Design the front end shield of a pump motor. It locates the shaft's drive bearing and carries the pump on its face. Distances run back from that bolting face.

The face follows NEMA 145TC: pilot 114.3 mm in diameter and 3.2 mm high, four 3/8-16 screws on a 149.2 mm circle at 45°, reaching 14.3 mm in. The 22.2 mm shaft passes through, and its shoulder stops a 6205 bearing (52 × 15 mm) at 19.5 mm. This bearing must hold the shaft both ways along its axis, against 200 N of preload.

The motor frame, 168.3 mm outside and 162 mm in the bore, begins at 26 mm. Four M5 through bolts come from the rear on the same 149.2 mm circle, 30° round from the face screws, and end at 16 mm. The stator winding starts at 34 mm.

With the pump's outlet shut, the bearing sees 1,900 N and the face a bending moment of 153 N m. Yearly need: 2,000.

Aluminium A356, gravity die cast, suits a shell with a deep bearing housing and eight bosses. The inside has 2.5° draft and corner radii of 1.5 to 3 mm.

The bearing sits in a housing 72 mm across at its root, which leaves a wall of 9 to 10 mm round the 52 mm seat. In front it bears on a shoulder, relieved 1.5 mm deep inside 46 mm so that the inner ring runs free. Behind it a circlip in a 55 mm groove takes thrust the other way.

Face screws and through bolts each get an 18 mm boss, 25 mm long. The 3/8-16 threads are 17 mm deep, so the screws engage 14.3 mm, one and a half diameters, which aluminium needs. The M5 threads start at the bosses' rear ends and are 11 mm deep for 9 mm of bolt.

Spigot and bearing seat are turned in one chucking, so the bearing is true to the frame. The spigot is 161.95 mm, 0.05 mm under the bore, and ends 3 mm short of the winding.

CAD program (CadQuery, mm):

```python
"""Drive shield. Z = 0 is the NEMA 145TC bolting face."""

from math import copysign, radians, tan
import cadquery as cq

IN = 25.4
PILOT_D, PILOT_H, BOLT_CIRCLE = 4.5 * IN, IN / 8, 5.875 * IN
FRAME_D, SHIELD_D, SHIELD_TAPER, SHIELD_L = 6.625 * IN, 166, 13, 26
FRAME_AT = -250
FRAME_BORE = 162
SPIGOT_L = 5
BEARING_D = 52
BEARING_W = 15
WEB_T = 4.5
RIM_T = 3
CAST_R = 3
CAST_SLOPE = tan(radians(2.5))
HOUSING_D, CORED_D, RELIEF_D, RELIEF, SHAFT_HOLE_D = 72, 48, 46, 1.5, 23
CLIP_D = 55
CLIP_GROOVE = 2.15
HOUSING_L = 22
STUMP_D, STUMP_L, BOLT_TAPPED = 18, 25, 17  # bosses for flange screws and through bolts
TIE_D = 5
TIE_PITCH = 0.8
TIE_TAPPED = 11
TIE_ANGLE = 75  # through bolts, 30° round from the face screws
BEARINGS_AT = (-WEB_T - BEARING_W, FRAME_AT)
BOLT_D = 3 / 8 * IN
BOLT_PITCH = IN / 16
PLAY = 0.05
CHAMFER = 0.5
SPIGOT_D = FRAME_BORE - PLAY

# polar arrays: radius, start angle, span, count
BOLTS = (BOLT_CIRCLE / 2, 45, 360, 4)
TIES = (BOLT_CIRCLE / 2, TIE_ANGLE, 360, 4)


def revolved(*points):
    """A round piece about Z, from its half section through (r, z)."""
    return cq.Workplane("XZ").polyline(points).close().revolve(360, (0, 0, 0), (0, 1, 0))


def cylinder(d, z, length):
    """A cylinder about Z from height z, downwards if length is negative."""
    return cq.Workplane("XY", origin=(0, 0, z)).circle(d / 2).extrude(length)


def tapped_holes(part, places, z, d, pitch, depth):
    """Tapped holes from height z, downwards if depth is negative."""
    points = cq.Workplane("XY", origin=(0, 0, z)).polarArray(*places)
    drilled = depth + copysign(2 * pitch, depth)
    part = part.cut(points.circle(d / 2).extrude(depth))
    points = cq.Workplane("XY", origin=(0, 0, z)).polarArray(*places)
    return part.cut(points.circle(round(d - pitch, 1) / 2).extrude(drilled))


def shield_room():
    """The cast inside of the drive shield, round its bearing housing and eight bosses."""
    end, top = SHIELD_L + SPIGOT_L, WEB_T + HOUSING_L
    wall, housing, core = FRAME_BORE / 2 - RIM_T - SHIELD_L * CAST_SLOPE, HOUSING_D / 2, CORED_D / 2
    room = revolved(
        (0, -end), (wall + (end - WEB_T) * CAST_SLOPE, -end), (wall, -WEB_T), (housing, -WEB_T),
        (housing - (top - WEB_T) * CAST_SLOPE, -top), (core + top * CAST_SLOPE, -top), (core, -WEB_T), (0, -WEB_T))
    stump = cq.Solid.makeCone(
        STUMP_D / 2, STUMP_D / 2 + STUMP_L * CAST_SLOPE, STUMP_L, cq.Vector(0, 0, -STUMP_L), cq.Vector(0, 0, 1))
    for places in (BOLTS, TIES):
        room = room.cut(cq.Workplane("XY").polarArray(*places).eachpoint(lambda loc: stump.moved(loc)))
    # the flanks, where the bosses run into the wall
    room = room.edges().filter(
        lambda e: e.geomType() != "LINE" and e.BoundingBox().zlen > CAST_R).fillet(CAST_R)
    return room.edges(">Z").fillet(CAST_R / 2)


end = -SHIELD_L - SPIGOT_L
shield = (
    revolved(
        (0, end), (SPIGOT_D / 2, end), (SPIGOT_D / 2, -SHIELD_L), (FRAME_D / 2, -SHIELD_L),
        (FRAME_D / 2, -SHIELD_TAPER), (SHIELD_D / 2, 0), (PILOT_D / 2, 0), (PILOT_D / 2, PILOT_H), (0, PILOT_H))
    .edges("%CIRCLE").edges(cq.selectors.RadiusNthSelector(-1)).edges("<Z").fillet(CHAMFER)
    .cut(shield_room())
    .faces(">Z").workplane().hole(SHAFT_HOLE_D)
    .cut(cylinder(BEARING_D, -WEB_T, -HOUSING_L))
    .cut(cylinder(RELIEF_D, -WEB_T, RELIEF))
    .cut(cylinder(CLIP_D, BEARINGS_AT[0], -CLIP_GROOVE))
)
shield = tapped_holes(shield, BOLTS, 0, BOLT_D, BOLT_PITCH, -BOLT_TAPPED)
shield = tapped_holes(shield, TIES, -STUMP_L, TIE_D, TIE_PITCH, TIE_TAPPED)

result = shield
```
